A 20 mm plate roofs the battery of a mobile robot, and a window of 70 x 104 mm with R12 corners lets a loom of cables up to 7 mm thick rise through it to the electrics above. Dropped screws or a little spilled liquid on the plate must not run through that window onto the battery, and the cables must not chafe on its edge. From the window's centre, electrical units stand 42 mm behind, 48 mm ahead and 80 mm to each side; the robot works indoors, nothing loads the part, and 50 are needed a year.

A raised frame round the window does both jobs at its upper edge; the lower edge stays bare and must be deburred. It stands 12 mm above the plate and measures 76 x 110 mm outside, so it covers the window's edge by 3 mm all round and stays clear of the units.

A 4 mm spigot with 0.3 mm of play a side drops into the window and locates it, so it only needs bonding. The glue must run unbroken all round under the 3 mm rim, or spilled liquid seeps down through that play. The clear opening is 66.4 x 100.4 mm. The upper wall is 4.8 mm thick, which gives room to round both top edges to R2 for the cables.

I print it in PA12: it insulates, needs no tool for 50 a year, and the step and rounded rim come in one piece. A bent metal strip would leave a joint to leak and an edge near the cables.

CAD program (OpenSCAD, mm):

```openscad
/*
Window curb, where it sits in the robot: x points ahead and z is the height over the floor.

The window's centre lies at x = 15, y = 0, and the plate's top at z = 210.
*/

$fn = 96;

eps = 0.02;

SLAB_Z = 190;
SLAB_T = 20;
SLAB_TOP = SLAB_Z + SLAB_T;
CABLE_WAY = [15, 0, 70, 104];  // centre (x, y), length along x and width along y of the window in the plate
CABLE_WAY_R = 12;
CURB_H = 12;  // keeps what lies on the top plate out of that window
CURB_T = 3;
CURB_SPIGOT = 4;
SPIGOT_INSET = 0.3;
OPENING_INSET = 1.8;
RIM_R = 2;

function arc(x, y, r, from, to, steps = $fn / 4) =
    [for (i = [0:steps]) let (a = from + (to - from) * i / steps) [x + r * cos(a), y + r * sin(a)]];

// Section of the wall, x measured from the centre of the window's corner radius
module curb_section() {
    inner = CABLE_WAY_R - OPENING_INSET;
    spigot = CABLE_WAY_R - SPIGOT_INSET;
    outer = CABLE_WAY_R + CURB_T;
    polygon(concat(
        [[inner, -CURB_SPIGOT], [spigot, -CURB_SPIGOT], [spigot, 0], [outer, 0]],
        arc(outer - RIM_R, CURB_H - RIM_R, RIM_R, 0, 90),
        arc(inner + RIM_R, CURB_H - RIM_R, RIM_R, 90, 180)
    ));
}

module window_curb() {
    dx = CABLE_WAY[2] / 2 - CABLE_WAY_R;
    dy = CABLE_WAY[3] / 2 - CABLE_WAY_R;
    translate([CABLE_WAY[0], CABLE_WAY[1], SLAB_TOP])
        for (k = [0:3]) {
            out = k % 2 == 0 ? dx : dy;
            along = k % 2 == 0 ? dy : dx;
            rotate([0, 0, 90 * k]) {
                // straight side
                translate([out, 0, 0])
                    rotate([90, 0, 0])
                        linear_extrude(2 * along + 2 * eps, center = true)
                            curb_section();
                // corner
                translate([out, along, 0])
                    rotate_extrude(angle = 90)
                        curb_section();
            }
        }
}

window_curb();
```
